A welded box beam, 4900 mm long and 300 mm wide, carries a travelling robot arm, and this part closes one of its long sides. Heights count from the beam's underside, lengths from its middle. Below lies a 5 mm bottom plate, 294 mm wide; the inner parts of the beam are 290 mm wide. Along the top, a rail seat stands against this part's inner face from 330 to 349.5 mm and must be joined to it from outside. Two tubes for truck forks, 140 x 80 mm with 5 mm walls, end at the inner face, centred 365 mm either side of the middle at a height of 142 mm. The arm twists the beam with up to 4.3 kN m. A hundred are made a year.

Twist sets the thickness. In a closed box of about 295 x 325 mm, 4.3 kN m makes a shear flow of 22 N/mm, only 4.5 MPa in 5 mm plate. Stress would allow less, but twist grows as the wall gets thinner: 3 mm all round would turn the beam 1.7 times as far. So it is 5 mm S235, laser-cut in one length of 4900 mm.

The plate is 338 mm high. Its lower edge stands on the bottom plate, which reaches 2 mm under it and leaves a 3 mm step for the seam. Its upper edge stops at 343 mm, so 6.5 mm of the rail seat's face stays bare as a land for the weld.

The two fork mouths are 130 x 70 mm with 5 mm corners, the same as the tubes' bore. The tubes' ends butt against the inner face and a fork meets no step. Outer edges are broken 0.5 mm.

The model, in build123d:

```python
"""Beam side."""

from build123d import *

BEAM_L = 4900
BEAM_H = 330
SKIN = 5
FORK_X, FORK_Z, FORK_W, FORK_H, FORK_T = 365, 142, 140, 80, 5
SEAT_H = 19.5
WELD_LAND = 6.5
RAIL_Z = BEAM_H + SEAT_H
EDGE_BREAK = 0.5
WAYS = {"+X": (1, 0, 0), "-X": (-1, 0, 0), "+Y": (0, 1, 0), "-Y": (0, -1, 0), "+Z": (0, 0, 1), "-Z": (0, 0, -1)}
CUT = Mode.SUBTRACT


def pair(half, middle=0):
    return (middle - half, middle + half)


def rect(first, second, r=0):
    return [(first[i], second[j], r) for i, j in ((0, 0), (1, 0), (1, 1), (0, 1))]


def box(x, y, z, mode=Mode.ADD):
    with Locations((min(x), min(y), min(z))):
        Box(abs(x[1] - x[0]), abs(y[1] - y[0]), abs(z[1] - z[0]), align=Align.MIN, mode=mode)


def figure(corners):
    """A flat outline; a corner's third number is its radius."""
    with BuildSketch() as sketch:
        Polygon(*[c[:2] for c in corners], align=None)
        for u, v, r in [c for c in corners if len(c) > 2 and c[2]]:
            fillet(sketch.vertices().sort_by_distance((u, v, 0))[0], r)
    return sketch.sketch


def slab(axis, span, outline, mode=Mode.ADD):
    """Extrudes an outline, drawn in the other two coordinates, over a span of the axis."""
    plane = {"X": Plane.YZ.offset(min(span)), "Y": Plane.XZ.offset(-min(span)), "Z": Plane.XY.offset(min(span))}[axis]
    extrude(plane * (figure(outline) if isinstance(outline, list) else outline), amount=abs(span[1] - span[0]), dir=WAYS["+" + axis], mode=mode)


def outermost(body, *ways):
    return [body.faces().sort_by(Axis((0, 0, 0), WAYS[way]))[-1] for way in ways]


def bevel(edges):
    chamfer(list(dict.fromkeys(edges)), EDGE_BREAK)


def break_edges(faces):
    """Chamfers the outlines and openings of flat faces, where a hand meets them."""
    bevel(edge for face in faces for edge in face.edges())


with BuildPart() as plate:
    box(pair(BEAM_L / 2), (0, SKIN), (SKIN, RAIL_Z - WELD_LAND))
    for x in pair(FORK_X):
        slab("Y", (0, SKIN), rect(pair(FORK_W / 2 - FORK_T, x), pair(FORK_H / 2 - FORK_T, FORK_Z), FORK_T), CUT)
    break_edges(outermost(plate, "-Y"))

result = plate.part
```
